A coaster's glued frame can rack at its corners. Two braces, running from corner to corner and crossing in the middle, are to stop that and carry part of the open pattern.

- The frame's opening is 82 mm square with sharp 90 degree inner corners, and it is 8.5 mm deep.
- Both braces lie in that same depth, flush with the frame on both faces.
- Further strips are later set into the four right angles where the braces cross, so the faces there must be flat and upright.
- A teapot of 20 N may stand anywhere on the coaster, which lies on a table.
- It gets wet and is wiped dry.
- Each coaster takes two; 6,000 are needed a year, preferably all alike.

The length follows from the opening: 82 x √2 = 116 mm from tip to tip. Each end is a right-angled point that fills the frame's inner corner and bears on both rails, so the brace backs up the mitre from inside.

The strip is walnut, 3.7 mm thick and 8.5 mm deep, with the grain along its length. Where the two cross, each loses half its depth: a notch 4.25 mm deep and exactly as wide as the strip, for a push fit. Half and half makes both braces the same piece, the second turned over. The notch leaves a thin section, but the teapot presses it straight on to the table and does not bend it.

Two come from one stick. The notches are routed while the stick is whole, then the braces are parted and pointed in the same loading.

The part in FreeCAD (millimetres):

```python
"""Diagonal. Braces the frame from corner to corner, lapped with its upturned twin."""

from math import sqrt
import FreeCAD as App
import Part
from FreeCAD import Vector

SIDE = 100
DEPTH = 8.5  # of rails and strips alike
RAIL_W = 9
RIB_T = 3.7  # thickness of the diagonals
LAP = DEPTH / 2  # half-lap where the diagonals cross, a push fit
HALF = RIB_T / 2
INNER = SIDE / 2 - RAIL_W  # centre to rail
DIAGONAL_L = 2 * INNER * sqrt(2)


def pointed(length):
    """Outline of a strip with a right-angled point at each end."""
    return [(0, 0), (HALF, -HALF), (length - HALF, -HALF), (length, 0), (length - HALF, HALF), (HALF, HALF)]


notch = Part.makeBox(RIB_T, RIB_T, LAP, Vector(DIAGONAL_L / 2 - HALF, -HALF, DEPTH / 2 - LAP))

points = [Vector(x, y, -DEPTH / 2) for x, y in pointed(DIAGONAL_L)]
outline = Part.makePolygon(points + points[:1])
diagonal = Part.Face(outline).extrude(Vector(0, 0, DEPTH)).cut(notch)

result = diagonal
Part.show(result)
```
